The orange upper shell of a toy quadcopter has a U-shaped window round a raised spine. This part is the dark floor seen through it.

Datum: centre line, y rearward from the middle of the aircraft, z from the ground.

- The window runs from y = 28, where its two ends taper out against the spine, to 58 and is at most 17.2 mm to each side, at y = 36.
- The shell's underside is at z = 45.9 from y = 31 rearward, and falls to 45.0 at y = 20.
- One screw boss of the shell ends at z = 45.8, at (0, 40), for a 1.7 × 5 mm screw from below.
- Two more bosses, about 3.6 mm thick, pass this level at (±8, 59.8).
- A press-button's tongue is rooted on the centre line at y = 24 and must stay free.
- Load: a child's finger.
- 100,000 a year.

A second colour needs a second moulding, so this is a black ABS plate, 1.2 mm thick, laid under the window. It overlaps the opening by more than 1 mm at the sides and rear, except at the two rear bosses, which hides its edge. Its top lies 0.1 mm under the shell, and the front slopes down by 0.9 mm to follow it.

One screw at (0, 40) holds it. The plate is thickened to 1.6 mm there by a 4.5 mm round pad. A single screw would let the plate turn, so two round notches of 4.1 mm in the rear edge fit round the shell's bosses and fix its angle.

The middle of the front edge is cut back to y = 27, clear of the button's tongue, while two horns reach forward under the shell to y = 20.5, 7.5 mm past the window's ends.

The model, in build123d:

```python
"""Rear trim. The dark floor of the window round the spine; two notches clock it on the canopy's rear bosses."""

import math
from build123d import *

SMALL_WALL = 1.2
CLEAR_D = 1.9
BOSS_D = 3.5
SEAM_Z = 33
CANOPY_WALL = 1.1
DECK_Z = 47
DECK = tuple((y, z, x, z, fall, 0) for y, z, x, fall in (
    (-14, 45, 18.5, 0.7), (-2, 45, 18.5, 0.7), (9, 45.2, 18.5, 0.65), (20, 46.1, 20, 0.55), (31, DECK_Z, 21, 0.5), (41, DECK_Z, 20.3, 0.5),
    (50, DECK_Z, 19.2, 0.5), (57, DECK_Z, 18.2, 0.5), (62, 46.7, 17.5, 0.5), (66, 45.2, 17, 0.5), (69, 43.4, 16.5, 0.5)))
CANOPY_SCREWS = [((side * x, y), z) for x, y, z in ((17, -48.5, 39.4), (8, 59.8, 40.7)) for side in (1, -1)]  # place, z of the boss's end
TRIM_SCREW, TRIM_PAD = (0, 40), 1.6
TRIM_Z = DECK_Z - CANOPY_WALL - 0.1  # top of the trim


def tan(degrees):
    return math.tan(math.radians(degrees))


def both_sides(half):
    """A whole outline from its half at +x."""
    return [*half, *((-x, y, r) for x, y, r in reversed(half) if x)]


def outline(corners, plane=Plane.XY):
    """A sketch through corners x, y, radius."""
    with BuildSketch(plane) as sketch:
        Polygon(*[(x, y) for x, y, _ in corners], align=None)
        for x, y, r in corners:
            if r:
                fillet(sketch.vertices().sort_by_distance((x, y, 0))[0], r)
    return sketch.sketch


def peg(at, z0, z1, d, draft=0.7):
    """A round boss or core pin, d across at its free end z1 and thicker toward its root z0."""
    plane = Plane((*at, z0), z_dir=(0, 0, z1 - z0))
    high = abs(z1 - z0)
    return Solid.make_cone(d / 2 + high * tan(draft), d / 2, high, plane) if draft else Solid.make_cylinder(d / 2, high, plane)


(front, z, *_), (y1, *_) = DECK[3:5]
low = TRIM_Z - (DECK_Z - z)
with BuildPart() as trim:
    with BuildSketch(Plane.YZ):
        Polygon((front, low - SMALL_WALL), (y1, TRIM_Z - SMALL_WALL), (62, TRIM_Z - SMALL_WALL), (62, TRIM_Z), (y1, TRIM_Z), (front, low), align=None)
    extrude(amount=25, both=True)
    plan = both_sides([(8, 27, 2), (10, front + 0.5, 1), (15.5, front + 0.5, 1), (18.6, 36, 8), (16.6, 58.3, 3), (0, 59.3, 0)])
    extrude(outline(plan), amount=54, mode=Mode.INTERSECT)
    add(peg(TRIM_SCREW, TRIM_Z - 0.5, TRIM_Z - TRIM_PAD, 4.5))
    add([peg(at, 54, SEAM_Z, BOSS_D + 0.6, 0) for at, _ in CANOPY_SCREWS[2:]] + [peg(TRIM_SCREW, 54, SEAM_Z, CLEAR_D, 0)], mode=Mode.SUBTRACT)

result = trim.part
```
